Two circuit boards and a lift-out battery share one corner of a mobile robot. Design the piece that carries the boards and keeps the battery upright beside them.

Measured in mm from the centre line (x left), mid-body (y rearward) and the floor:
- Battery: x 22 to 160, y −156 to −57, 11 kg, lifted out upward. Its base is held elsewhere. Hard stops and ramps push it sideways with about 30 N.
- Boards: 120 × 120, upright and ahead of the battery, centred at x 83, z 285 and 425. Each has four holes on a 110 square and needs 6 mm of air behind.
- Side frame: 3 mm thick, inner face x 166, M4 × 8 screws from outside at y −147, z 250 and 470.
- Cross wall: front face y −54, M4 screws at x 7, z 340 and 470.

The air can be damp. We build 2,000 robots a year.

One bent sheet can be the boards' wall and two sides of the battery's shaft. I use 2 mm S235, laser-cut, bent three times and powder-coated.

The front wall runs across at y −160 to −158, 2 mm ahead of the battery, and from z 215 to 500, which covers both boards. Eight 4.2 mm holes take pressed standoffs that give the 6 mm of air.

At the left the sheet turns back into a flange against the side frame. At the right it turns back as a full wall at x 18 to 20, again 2 mm from the battery, and ends in a tab on the cross wall. Fixed at both ends, the angle takes the 30 N without a brace.

Flange and tab carry clinch nuts, so each screw needs a tool on one side only. The battery slides past plain sheet ahead of it and at its right; at its left the nuts stand 2 mm clear, but the screws end 1 mm past them, at x 161, so only 1 mm is free there.

The part in CadQuery (millimetres):

```python
"""Board tray. Two walls of the battery's shaft; the boards stand on the front one."""

import cadquery as cq

SIDES = (1, -1)
SHEET = 2
CLINCH = (5.4, 7.9, 2)
FRAME_X = 166
FLANGE = 22
BULKHEAD_Y = (-54, 182)  # front faces
TRAY_Y, TRAY_X, TRAY_Z = -160, 18, (215, 500)
TRAY_SCREW_Z, TRAY_TAB_Z = (250, 470), (340, 470)
BOARD_HOLES = [(x * 55, y * 55) for x in SIDES for y in SIDES]
BOARD_X, POWER_Z, CONTROL_Z = 83, 285, 425


def tray_screws():
    return [(TRAY_Y + 13, z) for z in TRAY_SCREW_Z]


def board_holes():
    return [(BOARD_X + x, z + y) for z in (POWER_Z, CONTROL_Z) for x, y in BOARD_HOLES]


r, (z0, z1), back = 2 * SHEET, TRAY_Z, BULKHEAD_Y[0]
walls = (
    cq.Workplane("XY", origin=(0, 0, z0))
    .moveTo(FRAME_X, TRAY_Y + FLANGE)
    .lineTo(FRAME_X, TRAY_Y + r)
    .tangentArcPoint((FRAME_X - r, TRAY_Y), relative=False)
    .lineTo(TRAY_X + r, TRAY_Y)
    .tangentArcPoint((TRAY_X, TRAY_Y + r), relative=False)
    .lineTo(TRAY_X, back - r)
    .lineTo(TRAY_X + SHEET, back - r)
    .lineTo(TRAY_X + SHEET, TRAY_Y + r)
    .tangentArcPoint((TRAY_X + r, TRAY_Y + SHEET), relative=False)
    .lineTo(FRAME_X - r, TRAY_Y + SHEET)
    .tangentArcPoint((FRAME_X - SHEET, TRAY_Y + r), relative=False)
    .lineTo(FRAME_X - SHEET, TRAY_Y + FLANGE)
    .close()
    .extrude(z1 - z0)
)

# The tab's profile runs a little way down into the side wall
z0, z1 = TRAY_TAB_Z[0] - 15, TRAY_TAB_Z[1] + 15
tab = (
    cq.Workplane("XY", origin=(0, 0, z0))
    .moveTo(TRAY_X + SHEET - FLANGE, back)
    .lineTo(TRAY_X - SHEET, back)
    .tangentArcPoint((TRAY_X + SHEET, back - r), relative=False)
    .lineTo(TRAY_X + SHEET, back - 2 * r)
    .lineTo(TRAY_X, back - 2 * r)
    .lineTo(TRAY_X, back - r)
    .tangentArcPoint((TRAY_X - SHEET, back - SHEET), relative=False)
    .lineTo(TRAY_X + SHEET - FLANGE, back - SHEET)
    .close()
    .extrude(z1 - z0)
)

screw_holes = (
    cq.Workplane("YZ", origin=(FRAME_X - SHEET, 0, 0))
    .pushPoints(tray_screws())
    .circle(CLINCH[0] / 2)
    .extrude(SHEET)
)
tab_holes = (
    cq.Workplane("XZ", origin=(0, back, 0))
    .pushPoints([(TRAY_X - 11, z) for z in TRAY_TAB_Z])
    .circle(CLINCH[0] / 2)
    .extrude(SHEET)
)
standoff_holes = (
    cq.Workplane("XZ", origin=(0, TRAY_Y + SHEET, 0))
    .pushPoints(board_holes())
    .circle(4.2 / 2)
    .extrude(SHEET)
)

result = walls.union(tab).cut(screw_holes).cut(tab_holes).cut(standoff_holes)
```
